The post that carries a museum exhibit's hand lever must come off its pedestal for service, and this part is the joint between them. The post, 60 mm across the machine and 40 mm along it, stands at the centre; the pedestal's top plate has M8 threads 44 mm to each side and 36 mm before and behind that centre, and extends 80 mm sideways, 65 mm forward and 185 mm back. With the lever against its stop a visitor can press the post down with 1.9 kN and backward with 0.3 kN at 338 mm above the pedestal, and a sideways push of 100 N acts on the grip up to 774 mm above the pedestal; one is needed a year, for indoor use.

A flat plate welded under the post and screwed to the pedestal is enough. It is S235, cut by laser to 116 × 100 mm with 5 mm corners, and its four 9 mm holes are cut in the same pass; they leave 0.5 mm all round the M8 screws, which is ample for a laser's accuracy.

The backward push tips the post hardest, with 300 × 338 = 101 N m; the sideways one gives 100 × 774 = 77 N m. Across bolts 72 mm apart the first is 1,400 N, or 700 N on each of two bolts, even without the downward load's help.

At 16 mm from post to bolt, the 12 mm plate sees only about 8 MPa. Flatness after welding the post sets the thickness, not strength. The holes' centres lie 14 mm from the post's sides and 16 mm from its front and back, so an M8 head clears the weld. They also lie 14 mm from every edge, which keeps the plate within the pedestal's top.

The part in OpenSCAD (millimetres):

```openscad
// Fulcrum foot.

$fn = 96;

post_foot = [116, 100, 12];
post_holes = corners(44, 36);
d = 9;  // M8 clearance hole
radius = 5;
eps = 0.01;

function corners(x, y) = [[x, y], [-x, y], [-x, -y], [x, -y]];

module rounded_rectangle(size, r) {
    offset(r = r)
        square([size[0] - 2 * r, size[1] - 2 * r], center = true);
}

difference() {
    linear_extrude(height = post_foot[2])
        rounded_rectangle(post_foot, radius);

    for (p = post_holes)
        translate([p[0], p[1], -eps])
            cylinder(d = d, h = post_foot[2] + 2 * eps);
}
```
